A thin steel strip seals the top of a small linear slide. Inside the carriage it rises over two supports and is kept down by two more, one near each end. One piece should do all four jobs.

- The strip is 29 mm wide, 0.15 mm thick, and presses only by its own spring.
- Each support lies across the strip in an open slot 4.1 mm wide and 38 mm long, with 1.6 mm radii in its corners.
- The strip's face must lie 4.0 mm from the slot's floor when it bears on the support.
- The strip closes the slot's open side, so nothing else need hold the piece in.

The carriage runs at up to 500 mm/s in dust, without oil. 1,600 pieces are needed a year.

Nothing here needs a pin or a bearing: a plain round rod can lie loose in its slot, and the strip keeps it there. Being round, it offers the strip no edge and is free to roll or slide.

The diameter is 4 mm. That sets the strip at the asked distance from the slot's floor and leaves 0.1 mm of play across the slot.

At 35 mm the rod is longer than the strip is wide by 3 mm a side, so the strip's edges always have support. It also stops 1.5 mm short of each end of the slot, where the square end of the rod would otherwise foul the corner radii.

Acetal runs dry against steel and does not scratch the strip. It is bought as rod ground to 4 mm, +0/-0.05, because plain extruded rod tends to run oversize and could jam in the 4.1 mm slot. Sawing to length and taking the burr off both ends is then all the work.

The part in FreeCAD (millimetres):

```python
"""E strip rod."""

import FreeCAD as App
import Part
from FreeCAD import Vector

E_ROD_D = 4
E_ROD_L = 35

roller = Part.makeCylinder(E_ROD_D / 2, E_ROD_L, Vector(0, 0, -E_ROD_L / 2))

result = roller
Part.show(result)
```
